Cools an RF amplifier: 300 W steady (1050 W in, 750 W out), in 40 °C air at about 1.6 m³/min along y. Stay below 75 °C, where the thermostat opens. 300 a year.

Datum: middle of the top face's rear edge; x/y in mm.
- Two transistors: M3 at ±5.05 and ±32.95/155, on a flat seat.
- Board on top, M3: ±62/18, 52, 92, 229; ±33/177. Thermostat: M3 at 46/148.5.
- Live legs reach 1.4 below the top at 45/44.75, 23/25.25, −23/44.75, −45/25.25, −9.75/46, 9.75/24, −58/109, −58/135, −51.8/226, −42.2/226, 0/218, −57/74 and ±5.08 round the last.
- Floor 80 below: M4 at ±66/30 and 210.
- Side plates at x ±70: M3 at y 9 (22 and 62 down), 45, 115 and 192 (22 down).
- Free length: up to y 285.

Long straight grooves along the air flow are what extrusion makes well, so the base and its two outer legs are a sawn length of 6063 profile, 140 x 80 mm and 260 mm long. Twenty fins of 2 mm 1050 sheet are bonded into its grooves. Only the top is milled, to seat the transistors flat.

A sink extruded in one piece, 240 mm long with fourteen gaps 7 mm wide and 68 mm deep, has only 0.47 m² of surface. At about 15 W/m²K, 300 W costs 43 K above the air, before spreading in the base. 3 kg of aluminium take minutes to warm that far, but full power can last longer. The air itself warms by 10 K on its way, 5 K on average. So that sink would settle at 88 °C or more and miss the limit by at least 13 K. This one is 260 mm long, and its 20 fins stand 4 mm apart, with gaps 64 mm deep. The last 25 mm of the free length stay open for the air to turn in and for the cables that cross there. That gives 0.72 m², and the narrower gaps raise the 15 W/m²K to about 24, so the surface costs 17 K. The glue, 0.1 mm thick at 1 W/mK over 0.05 m², costs up to 1 K more, and the base averages 63 °C. Spreading adds about 8 K at the thermostat, which makes 71 °C, 4 K under the limit, and about 25 K right under the transistors, which makes 88 °C; their data sheet must allow that at 150 W each. These fins need about 40 Pa to pass 1.6 m³/min, against 15 Pa for the 7 mm gaps, so the air must be measured with them in place. A 7 mm gap is just over a tenth of its depth, which a die's tongues can stand; a 4 mm gap is a sixteenth, which they can't, so the fins are bonded. The sink weighs 4 kg, 1 kg more than the plain extrusion.

The base is 16 mm thick: it spreads heat from two small spots and holds blind M3 holes drilled 9 mm deep, with 3 mm left between them and the fins' grooves, which are 4 mm deep. The outer legs are 8 mm thick against 2 mm for the fins, because they take the floor's M4 screws and those of the side plates.

Under each live leg a pocket, 12 mm wide and 4 mm deep, leaves 2.6 mm of air below the tip.

CAD program (CadQuery, mm):

```python
"""Heat sink."""

import cadquery as cq

SINK_W, SINK_L, SINK_H, SINK_BASE, SINK_LEG = 140, 260, 80, 16, 8
FIN_T, FIN_GAP, FIN_GAPS = 2, 4, 21  # fins bonded into 4 mm deep grooves; drawn as one with the base
SINK_SCREWS = [(s * (SINK_W - SINK_LEG) / 2, y) for s in (-1, 1) for y in (30, 210)]
DUCT_SCREWS = [(9, -22), (9, -62)]
LID_SCREWS = [(y, -22) for y in (45, 115, 192)]
AMP_SCREWS = [(s * x, y) for s in (-1, 1) for x, y in ((62, 92), (33, 177), (62, 229))]
FETS = [(-19, 155), (19, 155)]
FET_SCREWS = [(-13.95, 0), (13.95, 0)]  # SOT502 flange
SWITCH_AT = (46, 155)
SWITCH_SCREWS = [(0, -6.5)]
SHIELD_AT = (0, 35)
SHIELD_SCREWS = [(x, y) for x in (-62, 62) for y in (-17, 17)]
COIL_R = 11
COIL_PITCH = 3
COIL_TURNS = 6.5
COILS = [(34, 35, 0), (0, 35, 90), (-34, 35, 0)]  # the middle one is turned so that they don't couple
COIL_LEGS = [(s * COIL_R, s * COIL_PITCH * COIL_TURNS / 2) for s in (1, -1)]
CHOKE_AT = (-48, 122)
CHOKE_LEADS = [(-10, -13), (-10, 13)]
FEED_AT, FEED_PINS, DRIVE_AT = (-47, 226), [(-4.76, 0), (4.76, 0)], (0, 218)
OUTPUT_AT = (-57, 74)
OUTPUT_LEGS = [(x, y) for x in (-5.08, 5.08) for y in (-5.08, 5.08)]
RELIEF_D, RELIEF_DEPTH = 12, 4
TAP_DEPTH, DRILL_DEPTH = 7.5, 9
ORIGIN = [(0, 0)]
TAP_DRILL = {3: 2.5, 4: 3.3}


def around(centre, points):
    return [(centre[0] + u, centre[1] + v) for u, v in points]


COIL_PADS = [
    (cq.Location((x, y, 0), (0, 0, 1), turn) * cq.Location((u, v, 0))).toTuple()[0][:2]
    for x, y, turn in COILS
    for u, v in COIL_LEGS
]
OUTPUT_PADS = around(OUTPUT_AT, ORIGIN + OUTPUT_LEGS)
RELIEFS = COIL_PADS + around(CHOKE_AT, CHOKE_LEADS) + around(FEED_AT, FEED_PINS) + OUTPUT_PADS + [DRIVE_AT]
FET_TAPS = [p for at in FETS for p in around(at, FET_SCREWS)]
AMP_HOLES = AMP_SCREWS + around(SHIELD_AT, SHIELD_SCREWS)
SINK_TAPS = AMP_HOLES + FET_TAPS + around(SWITCH_AT, SWITCH_SCREWS)


def tapped(body, d, points, plane):
    """Blind tapped holes under a plane."""
    return (
        body.copyWorkplane(cq.Workplane(plane))
        .pushPoints(points)
        .cboreHole(TAP_DRILL[d], d, TAP_DEPTH, DRILL_DEPTH)
    )


gaps = (
    cq.Workplane("XZ", origin=(0, 0, -SINK_H))
    .rarray(FIN_T + FIN_GAP, 1, FIN_GAPS, 1)
    .rect(FIN_GAP, 2 * (SINK_H - SINK_BASE))
    .extrude(-SINK_L)
)
sink = (
    cq.Workplane("XZ")
    .center(0, -SINK_H / 2)
    .rect(SINK_W, SINK_H)
    .extrude(-SINK_L)
    .cut(gaps)
)

# room under the board's through legs
sink = sink.copyWorkplane(cq.Workplane("XY")).pushPoints(RELIEFS).hole(RELIEF_D, RELIEF_DEPTH)

sink = tapped(sink, 3, SINK_TAPS, cq.Plane.XY())
sink = tapped(sink, 4, SINK_SCREWS, cq.Plane(origin=(0, 0, -SINK_H), xDir=(-1, 0, 0), normal=(0, 0, -1)))

for s in (-1, 1):
    side_holes = (
        cq.Workplane("YZ", origin=(s * SINK_W / 2, 0, 0))
        .pushPoints(DUCT_SCREWS + LID_SCREWS)
        .circle(3 / 2)
        .extrude(-s * SINK_LEG)
    )
    sink = sink.cut(side_holes)

result = sink
```
